The control box of a welding carriage gets knocked about on site. A wire bow on each side protects its knobs, and a bracket ties each bow to the box.

From the box's side wall and the plane on which the bow's feet stand:
- Bow: 6 mm rod, feet 12 mm from the wall and 88 mm apart, M3 threads in both ends; it rises 37 mm
- Wall: 1.2 mm sheet with two M3 nuts set in it, 52 mm apart and 10 mm below the feet, centred on the bow
- The box weighs 1.7 kg. Allow five times that, 85 N, sideways on the top of the bow.
- The bow must be replaceable with a screwdriver
- 600 brackets a year, two for each box

Two feet and two wall nuts in planes at right angles suggest one bent strip. It is 2.5 mm S235, cut by laser, with both ears bent in a single stroke.

The strip lies on the wall and is 104 mm long. At each end an ear 16 wide turns out under a foot of the bow and reaches 20 mm from the wall, 8 mm past the foot's centre. An M3 screw from below holds each foot, so a bent bow comes off alone.

The sideways knock sizes the sheet. Each ear bends under 43 N × 37 mm / 16.7 mm³ = 95 MPa. The strip beside it is weaker: 43 N × 47 mm / 19.6 mm³ = 103 MPa in twist, against about 135 at yield.

Between the ears the strip is cut down to 11 mm high, below the bend, so only the ears are folded. The inside radius equals the thickness. The ears' outer corners are rounded to 7 mm, as hands pass them.

The model, in CadQuery:

```python
"""Bow bracket. It lies on the case's side at x = 0, with the top of its ears at z = 0."""

import cadquery as cq

CLEAR = {2: 2.4, 2.5: 2.9, 3: 3.4, 4: 4.5, 5: 5.5, 6: 6.6}
BOX_W = 168
BOW_PITCH = 88
BOW_X = 96
BOW_Z = 50
EAR_T, EAR_R, EAR_W, EAR_STRIP, EAR_SCREW_Y, EAR_SCREW_Z = 2.5, 2.5, 16, 16, (-26, 26), 40

EAR_OUT, EAR_BEND = BOW_X - BOX_W / 2, EAR_R + EAR_T

half = (BOW_PITCH + EAR_W) / 2
bracket = (
    cq.Workplane("XZ")
    .moveTo(0, -EAR_STRIP)
    .lineTo(0, -EAR_BEND)
    .tangentArcPoint((EAR_BEND, 0), relative=False)
    .lineTo(EAR_OUT + EAR_W / 2, 0)
    .lineTo(EAR_OUT + EAR_W / 2, -EAR_T)
    .lineTo(EAR_BEND, -EAR_T)
    .tangentArcPoint((EAR_T, -EAR_BEND), relative=False)
    .lineTo(EAR_T, -EAR_STRIP)
    .close()
    .extrude(half, both=True)
)
gap = (
    cq.Workplane("XY")
    .box(3 * EAR_OUT, 2 * (half - EAR_W), EAR_BEND + 1, centered=(False, True, False))
    .translate((-1, 0, -EAR_BEND))
)
bracket = bracket.cut(gap).edges("|Z").edges(">X").fillet(EAR_W / 2 - 1)

ear_holes = (
    cq.Workplane("XY")
    .pushPoints([(EAR_OUT, s * BOW_PITCH / 2) for s in (-1, 1)])
    .circle(CLEAR[3] / 2)
    .extrude(-EAR_T)
)
screw_holes = (
    cq.Workplane("YZ")
    .pushPoints([(y, EAR_SCREW_Z - BOW_Z) for y in EAR_SCREW_Y])
    .circle(CLEAR[3] / 2)
    .extrude(EAR_T)
)

result = bracket.cut(ear_holes).cut(screw_holes)
```
